Leads that run through a moving cable chain must not creep or pull on their plugs. We want a strain relief inside the first and last links.

A link's inside is 20 mm wide and 11 mm high, closed above and below by bars; the narrower one is 9 mm long. Through it run four leads of 1.5 mm and one cable of 2.4 mm. They already have plugs on, so they can't be threaded through small holes. There is no room for screws or ties outside the link.

The chain moves at up to 300 mm/s all day, indoors. Make it quick to fit, and gentle on the insulation. The yearly need is 600.

The link itself can do the clamping if something soft fills it. A rubber block with a slit takes the leads from the side, plugs and all, and the link then squeezes it shut.

The block is 20.6 x 11.6 mm, 0.6 mm over the link's inside each way, so it stays put by itself. It is 6 mm thick, which keeps it under the 9 mm bar.

The slit is 1.1 mm high and 17 mm long, open at one edge, with a 3.6 mm hinge left at the other. Side by side the leads need 4 x 1.5 + 2.4 = 8.4 mm, so they fit easily. The rubber above and below is 10.5 mm; with a 1.5 mm lead between, that makes 12 mm in an 11 mm link, so even the thin leads are pressed by 1 mm.

EPDM sheet is soft and ages slowly. A laser cuts outline and slit in one pass, without a tool.

CAD program (FreeCAD, mm):

```python
"""Lead grip. The leads lie side by side in its slit; the chain link round it squeezes it shut on them."""

import FreeCAD as App
import Part
from FreeCAD import Vector

LINK_H = 15
LINK_INSIDE = 20
BAR_T = 2
GRIP_W, GRIP_H, GRIP_T = LINK_INSIDE + 0.6, LINK_H - 2 * BAR_T + 0.6, 6  # the leads' strain relief
GRIP_SLIT = 1.1
GRIP_SLIT_L = 17

grip = Part.makeBox(GRIP_W, GRIP_H, GRIP_T, Vector(-GRIP_W / 2, -GRIP_H / 2, 0))
slit = Part.makeBox(GRIP_SLIT_L + 1, GRIP_SLIT, GRIP_T + 2, Vector(-GRIP_W / 2 - 1, -GRIP_SLIT / 2, -1))
grip = grip.cut(slit)

result = grip
Part.show(result)
```
